Two parallel ribs stiffen the floor under a satellite's telescope and lasers. Origin: mid-length on the floor's underside; x along the rib, z up.

- Floor: 10 mm aluminium, with countersunk M6 holes on the centreline at x = ±80, ±230, ±340, ±425, ±485, ±570 and ±670.
- Two cross ribs, 12 mm thick and 70 mm deep, carry this one at x = ±454. Each is notched 35 mm down from the floor.
- M8 screw heads under the floor come within 8.5 mm of the centreline at x = ±275 and ±605.
- Launch, 8 g: 2.0 kN down at each of x = ±275, and 2.4 kN at x = 605 or -605, as the two ribs stand turned round.
- Room: x = ±705, 85 mm down.
- Two a year.

The screw heads limit the width to 17 mm, so depth must give the stiffness. I cut the rib from 12 mm 6061-T6 plate, 70 mm deep like its cross ribs. The laser cuts the outline in one pass; the M6 holes are then drilled and tapped 16 mm into the top edge.

At x = ±454 a slot 12.4 mm wide rises 35 mm from below and drops over the notched cross rib. That is the weakest section. The load at x = 605 hangs 151 mm beyond it: 2.4 kN × 151 mm / (12 × 35²/6) = 148 MPa, against a yield of about 275, without counting the floor's help.

Beyond x = ±474 the underside tapers to 24 mm deep at ±690, as the bending falls off there. Six 36 mm holes pierce the middle part at half depth. The rib is symmetrical, so one drawing serves both.

The model, in FreeCAD:

```python
"""Long rib, drawn on its side: y here is the brief's z, up, and z runs across the thickness."""

import FreeCAD as App
import Part
from FreeCAD import Vector


def both(xs, *ys):
    """Each x to the left and to the right, at each y."""
    return [(side * x, y) for y in ys for x in xs for side in (-1, 1)]


FOOT_AT = 430
FOOT_W = 60
RIB_T = 12
RIB_H = 70
RIB_TIP = 24
RIB_END = 690
RIB_PLAY = 0.4
RIB_X = FOOT_AT + (FOOT_W - RIB_T) / 2
LONG_RIB_SCREWS = (80, 230, 340, 425, 485, 570, 670)


def block(xs, ys, zs):
    return Part.makeBox(xs[1] - xs[0], ys[1] - ys[0], zs[1] - zs[0], Vector(xs[0], ys[0], zs[0]))


def holes(d, z0, z1, spots):
    return [Part.makeCylinder(d / 2, z1 - z0, Vector(x, y, z0)) for x, y in spots]


def cross_holes(d, depth, way, *spots):
    """Holes drilled from the spots along way."""
    return [Part.makeCylinder(d / 2, depth, Vector(*spot), Vector(*way)) for spot in spots]


def outline(corners, z):
    points = [Vector(x, y, z) for x, y in corners]
    return Part.Face(Part.makePolygon(points + points[:1]))


knee, lap = RIB_X + 20, (RIB_T + RIB_PLAY) / 2
side = [(knee, -RIB_H), (RIB_END, -RIB_TIP), (RIB_END, 0)]
rib = outline(side + [(-x, y) for x, y in side[::-1]], -RIB_T / 2).extrude(Vector(0, 0, RIB_T))

cuts = [block((x - lap, x + lap), (-RIB_H, -RIB_H / 2), (-RIB_T, RIB_T)) for x in (-RIB_X, RIB_X)]
cuts += holes(36, -RIB_T, RIB_T, both([28, 128, 182], -RIB_H / 2))
cuts += cross_holes(6, 16, (0, -1, 0), *[(x, 0, 0) for x, _ in both(LONG_RIB_SCREWS, 0)])

result = rib.cut(cuts)
Part.show(result)
```
